Wells for DNA samples are formed by a part that hangs in the liquid agarose and is lifted out once it has set. One part should offer two patterns: 16 wells at 9 mm pitch, to suit multichannel pipettes, and four wide wells for larger samples.

It hangs in a casting tray. Measured from the tray's floor, the gel is 5 mm deep and the wells must stop 1 mm above the floor, or samples leak out beneath. The tray is 150 mm wide inside at the floor, 150.4 mm at height 20, and 155 mm outside. Opposite notches in its side walls, open at the top, have their seats at height 20; they are 2.6 mm wide there and the walls end at height 35.

Lifting it out of the gel takes about 1.5 N. Wet, gloved students handle it daily, drop it, and clean it with detergent and dilute bleach. Plan on 1,500 pieces a year.

Two patterns on one part means teeth on both long edges: turn it over to change. Polycarbonate is chosen because thin teeth get knocked, and it bends where a brittle plastic would snap. Injection moulding forms all the teeth at once.

The narrow teeth are 6.5 mm wide and 1 mm thick, and leave 2.5 mm of gel between wells. In 4 mm of depth each well holds 6.5 × 1 × 4 = 26 µl. A wide tooth is 33.5 mm, the span of four narrow ones.

Ears 10 mm high rest in the notches. The teeth end 19 mm below them, so they stop 20 − 19 = 1 mm above the floor on either edge. The body's lower edge hangs 8 mm clear of the gel.

Body and ears are 2.5 mm thick for stiffness and a close fit in the notches. The body is 149.4 mm wide, and its corners taper by 3.5 mm to centre it between the walls. Teeth and body share one flat face, so a plain two-part mould will do.

The model, in CadQuery:

```python
"""Comb. Double-sided: 16 wells at pitch 9 for multichannel pipettes, and 4 wide ones.

Drawn lying on its flat face, the narrow teeth toward -Y. The origin is at mid-height of the ears,
25 mm above the tray's floor in use. COMB_SEAT counts from the tray's underside, TRAY_FLOOR below that floor.
"""

import cadquery as cq

GEL_W = 150
TRAY_WALL = 2.7
TRAY_FLOOR = 3
COMB_SEAT = 23
COMB_T = 2.5
COMB_H = 24
COMB_TAPER = 3.5
TOOTH_T = 1
EAR_H = 10

reach = COMB_SEAT + EAR_H / 2 - TRAY_FLOOR - 1
half = GEL_W / 2 - 0.3

# the corners taper to the ears, and centre the comb between the tray's walls
body = (
    cq.Workplane("XY")
    .polyline([
        (half, -EAR_H / 2),
        (half, EAR_H / 2),
        (half - COMB_TAPER, COMB_H / 2),
        (-half + COMB_TAPER, COMB_H / 2),
        (-half, EAR_H / 2),
        (-half, -EAR_H / 2),
        (-half + COMB_TAPER, -COMB_H / 2),
        (half - COMB_TAPER, -COMB_H / 2),
    ])
    .close()
    .extrude(COMB_T)
)
ears = cq.Workplane("XY").box(GEL_W + 2 * TRAY_WALL - 0.6, EAR_H, COMB_T, centered=(True, True, False))

narrow_teeth = (
    cq.Workplane("XY")
    .center(0, -reach / 2)
    .rarray(9, 1, 16, 1)
    .rect(6.5, reach)
    .extrude(TOOTH_T)
    .edges("|Z")
    .fillet(0.5)
)
wide_teeth = (
    cq.Workplane("XY")
    .center(0, reach / 2)
    .rarray(36, 1, 4, 1)
    .rect(33.5, reach)
    .extrude(TOOTH_T)
    .edges("|Z")
    .fillet(0.5)
)

result = body.union(ears).union(narrow_teeth).union(wide_teeth)
```
